- One sloping wall of the scrap funnel under a laser cutter's bed. It also carries one edge of the scrap drawer.
- Datum: the drawer's centre line, and the floor.
- The funnel's outlet wall stands 190 mm from the centre line.
- The drawer hangs by lips that reach 185 mm from the centre line; their undersides are 409.2 mm above the floor. The drawer's body is 167.5 mm to each side.
- A cross tube, 40 mm wide and centred 531 mm from the centre line, closes the top. Its underside is at 640 mm.
- Side walls stand 1650 mm apart, inside faces.
- Load: half of a 30 kg drawer, 150 N, which may bear on 200 mm of the edge.
- Hot scrap, smoke and a scraper. 150 a year.

Slope, outlet wall and drawer runner can be one piece, so no separate rail has to be lined up. It is 1.2 mm DC01, laser cut, folded twice to a 3 mm inside radius, and welded between the side walls.

From the tube the sheet falls 193 mm over 341 mm, about 30 degrees. It then drops 37 mm as the outlet wall and turns inward as a 16 mm ledge. The ledge's tip stands 174 mm from the centre line, so the drawer's lip rests on 11 mm of it and the drawer's body clears it by 6.5 mm.

With 150 N on 200 mm of ledge, at the tip, the bending stress is 0.75 N/mm x 14.8 mm / (1.2²/6) = 46 MPa, which mild sheet carries.

The top edge stops about 1 mm under the tube, so the sheet can be put in after the tube is welded.

CAD program (CadQuery, mm):

```python
"""Front funnel slope. The drawer's centre line is at x = 790 and runs along y; the floor is z = 0."""

import math
import cadquery as cq

THIN = 1.2
LONG_BEND = 3  # inside radius of the long folds
BEAM_UNDER = 720
BEARER_H = 80
BEARER_X = [-967 + i * 572 for i in range(5)]  # middles of the cross tubes; the last one closes this funnel's top
BEARER_UNDER = BEAM_UNDER - BEARER_H
DRAWER_X = (-225, 790)
FUNNEL_HALF = 825
THROAT = 190
THROAT_TOP = 445
LEDGE_Z = 408
LEDGE = 16

wall_x = DRAWER_X[1] + THROAT
top_x, top_z = BEARER_X[4], BEARER_UNDER - 2
angle = math.atan2(top_z - THROAT_TOP, top_x - wall_x)
sin, cos = math.sin(angle), math.cos(angle)

# one face of the sheet, from the ledge that the drawer runs on up to the top of the slope
face = [(wall_x - LEDGE, LEDGE_Z), (wall_x, LEDGE_Z), (wall_x, THROAT_TOP), (top_x, top_z)]
# the other face, with the metal between them
back = [
    (wall_x - LEDGE, LEDGE_Z + THIN),
    (wall_x - THIN, LEDGE_Z + THIN),
    (wall_x - THIN, THROAT_TOP + THIN * cos / (1 + sin)),
    (top_x - THIN * sin, top_z + THIN * cos),
]


def fold_edge(corner):
    """The long edge through a corner (x, z) of the section."""
    return cq.selectors.NearestToPointSelector((corner[0], 0, corner[1]))


slope = (
    cq.Workplane("XZ")
    .polyline(face + back[::-1])
    .close()
    .extrude(FUNNEL_HALF, both=True)
    .edges(fold_edge(back[1]) + fold_edge(face[2]))
    .fillet(LONG_BEND)
    .edges(fold_edge(face[1]) + fold_edge(back[2]))
    .fillet(LONG_BEND + THIN)
)

result = slope
```
